Design the table that joins a palletizing robot to its welded tube stand, 300 a year. The stand is 880 mm square outside, and its 80 mm tubes support the table along the edges. The robot's cast base has an 830 mm flange and a box that reaches 428 mm from the axis. It is held by eight M20 screws on a 750 mm circle, at 30 and 60 degrees in each quarter, and located by two pins with 12 mm shanks on a 790 mm circle, at 45 and 225 degrees. Fitters must reach screws and cables inside the base from below; a 530 mm cover with twelve M6 screws on a 505 mm circle then shuts the way in. The base brings 20.6 kN m of overturning moment and must sit flat.

Flatness drives this part, because welding pulls a plate out of true. I laser-cut it from 25 mm S235, 880 mm square, weld it to the stand, and only then mill the seat down to 22 mm. The seat is 862 mm across, so the base's box at 2 x 428 mm lies wholly on it.

Taps and pin holes are also made after welding. The most loaded screw sees 4 x 20.6 / (8 x 0.75) = 13.7 kN, and 22 mm of M20 thread takes that easily. The taps go right through, clear of the tubes, and are countersunk below.

The 480 mm opening gives access and leaves a land for the cover. Its M6 taps are blind, 12 mm deep from below, so they don't break the seat. Outer edges are chamfered 0.5 mm for the hand. Four 6.6 mm holes hold the plate on the machine.

CAD program (CadQuery, mm):

```python
"""Pedestal top."""

import math
import cadquery as cq


def polar(radius, angle):
    return radius * math.cos(math.radians(angle)), radius * math.sin(math.radians(angle))


LEAD_IN = 0.8
EDGE_BREAK = 0.5
TOOLING_HOLE = 6.6  # holds the cast base, and likewise this plate, on the machine
BASE_HOLES = [polar(375, a + q) for q in range(0, 360, 90) for a in (30, 60)]
LOCATING_SHANK = 12  # a round and a flattened pin DIN 6321 put the base back in its place on the pedestal
BASE_PINS = [polar(790 / 2, a) for a in (45, 225)]
PEDESTAL_WIDTH = 880
PEDESTAL_CORNER = 12
PEDESTAL_PLATE, PEDESTAL_TOP, PEDESTAL_SEAT_D = 25, 22, 862  # the seat of the base and its connector box is milled flat after welding, and then drilled
PEDESTAL_HATCH = 480
HATCH_RING = (505, 12, 6)
HATCH_TAP_DEPTH = 12
HATCH_DRILL = (5, 14)  # diameter and depth of the drill that goes before the tap
PEDESTAL_TAP = 20
PEDESTAL_SINK = 21.5  # where the taps come through

# The room of the machined seat and hatch, with a lead-in at each mouth
seat_r, hatch_r = PEDESTAL_SEAT_D / 2, PEDESTAL_HATCH / 2
room = (
    cq.Workplane("XZ")
    .polyline([
        (0, 0),
        (hatch_r + LEAD_IN, 0),
        (hatch_r, LEAD_IN),
        (hatch_r, PEDESTAL_TOP - LEAD_IN),
        (hatch_r + LEAD_IN, PEDESTAL_TOP),
        (seat_r, PEDESTAL_TOP),
        (seat_r, PEDESTAL_PLATE - LEAD_IN),
        (seat_r + LEAD_IN, PEDESTAL_PLATE),
        (0, PEDESTAL_PLATE),
    ])
    .close()
    .revolve(360, (0, 0), (0, 1))
)

# Blind taps for the hatch, from below
bolt_circle, bolt_count, thread = HATCH_RING
drill_d, drill_depth = HATCH_DRILL
tap = (
    cq.Workplane("XZ")
    .polyline([
        (0, 0),
        (thread / 2, 0),
        (thread / 2, HATCH_TAP_DEPTH),
        (drill_d / 2, HATCH_TAP_DEPTH),
        (drill_d / 2, drill_depth),
        (0, drill_depth + 0.3 * drill_d),
    ])
    .close()
    .revolve(360, (0, 0), (0, 1))
    .val()
)
hatch_taps = (
    cq.Workplane("XY")
    .polarArray(bolt_circle / 2, 180 / bolt_count, 360, bolt_count)
    .eachpoint(lambda loc: tap.moved(loc))
)

table = (
    cq.Workplane("XY")
    .rect(PEDESTAL_WIDTH, PEDESTAL_WIDTH)
    .extrude(PEDESTAL_PLATE)
    .edges("|Z")
    .fillet(PEDESTAL_CORNER)
    .faces("|Z")
    .edges()
    .chamfer(EDGE_BREAK)
    .cut(room)
    .cut(hatch_taps)
)

# Through holes, drilled from below
table = (
    table.faces("<Z")
    .workplane(origin=(0, 0, 0))
    .pushPoints(BASE_HOLES)
    .cskHole(PEDESTAL_TAP, PEDESTAL_SINK, 90)
)
table = (
    table.copyWorkplane(cq.Workplane("XY"))
    .pushPoints(BASE_PINS)
    .circle(LOCATING_SHANK / 2)
    .cutThruAll()
)
table = (
    table.copyWorkplane(cq.Workplane("XY"))
    .rarray(660, 660, 2, 2)
    .circle(TOOLING_HOLE / 2)
    .cutThruAll()
)

result = table
```
